This piece holds a small servo motor in a robot's forearm and lets a fitter tension its toothed belt.

Datum: the motor's shaft axis, on the outer face of the forearm's deck. The driven pulley lies 302 mm forward and 36 mm below.
- Motor: 0.68 kg, flange 40 mm square and 6 mm thick, pilot 30 mm across and 2.5 mm high, four 4.5 mm holes on a 46 mm circle. The flange face lies level with the deck's outer face, the shaft pointing outward.
- The deck has a window from 23 mm behind to 78 mm ahead of the axis, and from 26 mm below to 24 mm above.
- Solid deck runs from 26 to 44 mm below the axis, with M4 threads 11 mm each side, 36 mm below.
- Travel: 2 mm each way, forward and back, without tilting.
- Belt pull: up to 60 N, tension included, acting 27.5 mm outward of the deck's face.
- Another motor's plate may come within 29 mm ahead. Behind, the deck's rim stands 9 mm high, 24.6 mm from the axis.
- 1,000 a year.

The motor hangs in a window, and the only solid deck is a strip below it. The seat is therefore a flat plate that reaches down from the motor to that strip: 42 x 65.5 mm, laser cut from 4 mm S235, tapped and zinc plated.

A 30.3 mm hole takes the pilot. The motor's screws come from behind through its flange, and M4 x 10 leaves 4 mm of thread, which is the plate's thickness.

Two slots, 4.5 mm wide and 8.5 mm long, give the 2 mm of travel each way. They lie in one line, so the two screws guide the plate, and its face on the deck keeps the shaft square to the belt. The pull acts 36 mm above them: 60 N × 36 mm over a 22 mm spacing is about 100 N on each screw. It also acts 27.5 mm out from the deck and tips the plate over its front edge, at least 30 mm from the rear screw: 60 N × 27.5 mm over 30 mm is 55 N of tension, little against the 2 kN or more with which a tightened M4 clamps. At full travel the plate is still 6 mm from the neighbouring one, and 1.6 mm from the rim behind.

CAD program (build123d, mm):

```python
"""Twist motor seat.

x points forward, z up and -y outward. The motor's shaft axis lies at x 372.6, z 36, and the deck's outer face at y -97.
"""

import functools
import math
from collections import namedtuple
from build123d import *

X, Y, Z = Vector(1, 0, 0), Vector(0, 1, 0), Vector(0, 0, 1)
CUT = Mode.SUBTRACT


def at(point, way=Z, spin=0):
    """The place at a point whose z lies along way, turned about it by spin."""
    return Plane(origin=point, x_dir=Y if abs(way.X) > 0.99 else Y.cross(way) if abs(way.Y) < 0.99 and abs(way.Z) < 0.999 else X, z_dir=way).location * Rot(0, 0, spin)


def spot(place, point=(0, 0, 0)):
    return (place * Pos(Vector(point))).position


def heading(place, way=Z):
    return spot(place, way) - spot(place)


def polar(radius, angle, centre=(0, 0)):
    return centre[0] + radius * math.cos(math.radians(angle)), centre[1] + radius * math.sin(math.radians(angle))


def circle_of(place, across, count, start=0):
    return [spot(place, polar(across / 2, start + 360 * k / count)) for k in range(count)]


def side_points(y, points):
    return [Vector(x, y, z) for x, z in points]


CLEARANCE = {3: 3.4, 4: 4.5, 5: 5.5, 6: 6.6, 8: 9, 10: 11, 12: 14, 16: 18}
COUNTERBORE = {3: 6.2, 4: 8, 5: 10, 6: 11, 8: 15, 10: 18, 16: 34}
CLINCH_HOLE = 5.4  # self-clinching nut M4
FOREARM_LENGTH = 675
Motor = namedtuple("Motor", "frame pilot pilot_h circle screw flange stator brake cap shaft shaft_l rotor key box hand")
MOTOR_100 = Motor(40, 30, 2.5, 46, 4, 6, 58, 28, 19, 8, 28, 19, 3, (16, 5, 20, 54), 0)
SHEET, SHEET_R = 2.5, 2.5
BELT_FLOOR = -97
BELT_PITCH = 3
PULLEY = 30
LARGE_PULLEY = 50
BEND_BELT = 208
TWIST_BELT = 233
BEND_DRIVE = (BEND_BELT, PULLEY, LARGE_PULLEY)
TWIST_DRIVE = (TWIST_BELT, PULLEY, PULLEY)
BEND_MOTOR_Z, TWIST_MOTOR_Z = 32, 36  # the bend motor's shaft ends between the runs of the twist belt
MOTOR_SEAT_T = 4


def belt_span(teeth, small, large):
    free, step = BELT_PITCH * (teeth - (small + large) / 2), BELT_PITCH * (large - small) / math.pi
    return (free + math.sqrt(free ** 2 - 2 * step ** 2)) / 4


MOTOR_5_X, MOTOR_6_X = (FOREARM_LENGTH - math.sqrt(belt_span(*stage) ** 2 - z ** 2) for stage, z in ((BEND_DRIVE, BEND_MOTOR_Z), (TWIST_DRIVE, TWIST_MOTOR_Z)))
MOTOR_6 = at((MOTOR_6_X, BELT_FLOOR, TWIST_MOTOR_Z), Y)


def k_factor(radius, thickness):
    return 0.38 if radius <= thickness else 0.43


def allowance(angle, radius=SHEET_R, thickness=SHEET):
    return math.radians(abs(angle)) * (radius + k_factor(radius, thickness) * thickness)


def bend_frame(bend):
    return Plane(origin=bend.start, x_dir=Vector(bend.end) - Vector(bend.start), z_dir=Z).location


def swing(bend):
    """How a bend moves what lies on its flange."""
    width = allowance(*bend[2:])
    centre = Pos(0, -width / 2, bend.thickness + bend.radius if bend.angle > 0 else -bend.radius)
    return bend_frame(bend) * centre * Rot(bend.angle, 0, 0) * centre.inverse() * Pos(0, -width, 0) * bend_frame(bend).inverse()


Screws = namedtuple("Screws", "name points out size length grip kind fine", defaults=["ISO4762", 0])


def motor_screws(name, place, motor, length):
    return Screws(name, circle_of(place, motor.circle, 4, 45), heading(place), motor.screw, length, motor.flange)


TWIST_MOTOR = motor_screws("Twist motor screw", MOTOR_6, MOTOR_100, 10)
TWIST_SEAT_SCREWS = Screws("Twist seat screw", side_points(BELT_FLOOR, [(MOTOR_6_X + x, TWIST_MOTOR_Z - 36) for x in (-11, 11)]), -Y, 4, 12, MOTOR_SEAT_T, "ISO7380")


def outline(circles, inset=0):
    """The face inside a band drawn anticlockwise round circles (x, y, radius); a negative radius is a hollow."""
    rings = [(Vector(x, y), r - inset) for x, y, r in circles]
    spans = []
    for (a, ra), (b, rb) in zip(rings, rings[1:] + rings[:1]):
        turn = math.atan2((b - a).Y, (b - a).X) - math.acos(max(-1, min(1, round((ra - rb) / (b - a).length, 12))))
        out = Vector(math.cos(turn), math.sin(turn))
        spans.append((a + out * ra, b + out * rb, Z.cross(out)))
    edges = []
    for (_, arrive, way), (leave, reach, _) in zip(spans[-1:] + spans, spans):
        edges.append(Edge.make_tangent_arc(arrive, way, leave))
        if (reach - leave).length > 1e-4:
            edges.append(Edge.make_line(leave, reach))
    return Face(Wire(edges))


def rounded(corners, inset=0):
    """The face of an anticlockwise polygon with corners (x, y, radius)."""
    circles = []
    for before, (x, y, radius), after in zip(corners[-1:] + corners, corners, corners[1:] + corners[:1]):
        into, away = (Vector(x, y) - Vector(before[:2])).normalized(), (Vector(after[:2]) - Vector(x, y)).normalized()
        turn = into.cross(away).Z
        centre = Vector(x, y) + (away - into) * (radius / abs(turn))
        circles.append((centre.X, centre.Y, math.copysign(radius, turn)))
    return outline(circles, inset)


def oblong(x0, x1, y0, y1, radius=0):
    corners = [(x0, y0), (x1, y0), (x1, y1), (x0, y1)]
    return rounded([(*c, radius) for c in corners]) if radius else polygon(corners)


def polygon(points):
    return Face(Wire.make_polygon([Vector(p) for p in points]))


def disc(x, y, across):
    return Pos(x, y) * Face(Wire.make_circle(across / 2))


def cleared(screws, sunk=0):
    """Clearance holes through the grip, counterbored by sunk."""
    add([Solid.make_cylinder(CLEARANCE[screws.size] / 2, screws.grip, Plane(at(p, screws.out))) for p in screws.points], mode=CUT)
    if sunk:
        add([Solid.make_cylinder(COUNTERBORE[screws.size] / 2, sunk, Plane(at(p + screws.out * screws.grip, screws.out))) for p in screws.points], mode=CUT)


Sheet = namedtuple("Sheet", "flat thickness place bends passed threads", defaults=[Pos(), (), (), ()])


def fold(solid, bend):
    frame, width, length = bend_frame(bend), allowance(*bend[2:]), (Vector(bend.end) - Vector(bend.start)).length
    parts = (Part() + solid - frame * Solid.make_box(length + 0.2, width, bend.thickness, Plane((-0.1, -width / 2, 0)))).solids()
    flange = min(parts, key=lambda s: s.distance_to(spot(frame, (length / 2, width / 2, bend.thickness / 2))))
    section = polygon([(x, -width / 2, z) for x, z in ((0, 0), (length, 0), (length, bend.thickness), (0, bend.thickness))])
    axis = Axis((0, -width / 2, bend.thickness + bend.radius), X) if bend.angle > 0 else Axis((0, -width / 2, -bend.radius), -X)
    return Part() + [*(s for s in parts if s is not flange), frame * Solid.revolve(section, abs(bend.angle), axis), swing(bend) * flange]


def sheet_metal(sheet):
    """Extrudes the flat, folds it, and makes its screw holes; sheet that is thinner than its screw takes a clinch nut."""
    add(sheet.place * functools.reduce(fold, sheet.bends, Solid.extrude(sheet.flat.faces()[0], Z * sheet.thickness)))
    for screws in sheet.passed:
        cleared(screws)
    for screws in sheet.threads:
        across = screws.size if sheet.thickness >= screws.size else CLINCH_HOLE
        add([Solid.make_cylinder(across / 2, sheet.thickness, Plane(at(p, -screws.out))) for p in screws.points], mode=CUT)


def motor_seat_sheet(x, z, extent, held, motor):
    """Two slots in line guide the motor as it slides to tension its belt."""
    flat = oblong(x - 21, x + extent[0], z - extent[1], z + 21.5, 3) - disc(x, z, MOTOR_100.pilot + 0.3)
    flat -= [outline([(p.X - 2, p.Z, CLEARANCE[4] / 2), (p.X + 2, p.Z, CLEARANCE[4] / 2)]) for p in held.points]
    return Sheet(flat, MOTOR_SEAT_T, at((0, BELT_FLOOR, 0), -Y), threads=[motor])


def twist_motor_seat_sheet():
    return motor_seat_sheet(MOTOR_6_X, TWIST_MOTOR_Z, (21, 44), TWIST_SEAT_SCREWS, TWIST_MOTOR)


with BuildPart() as piece:
    sheet_metal(twist_motor_seat_sheet())

result = piece.part
```
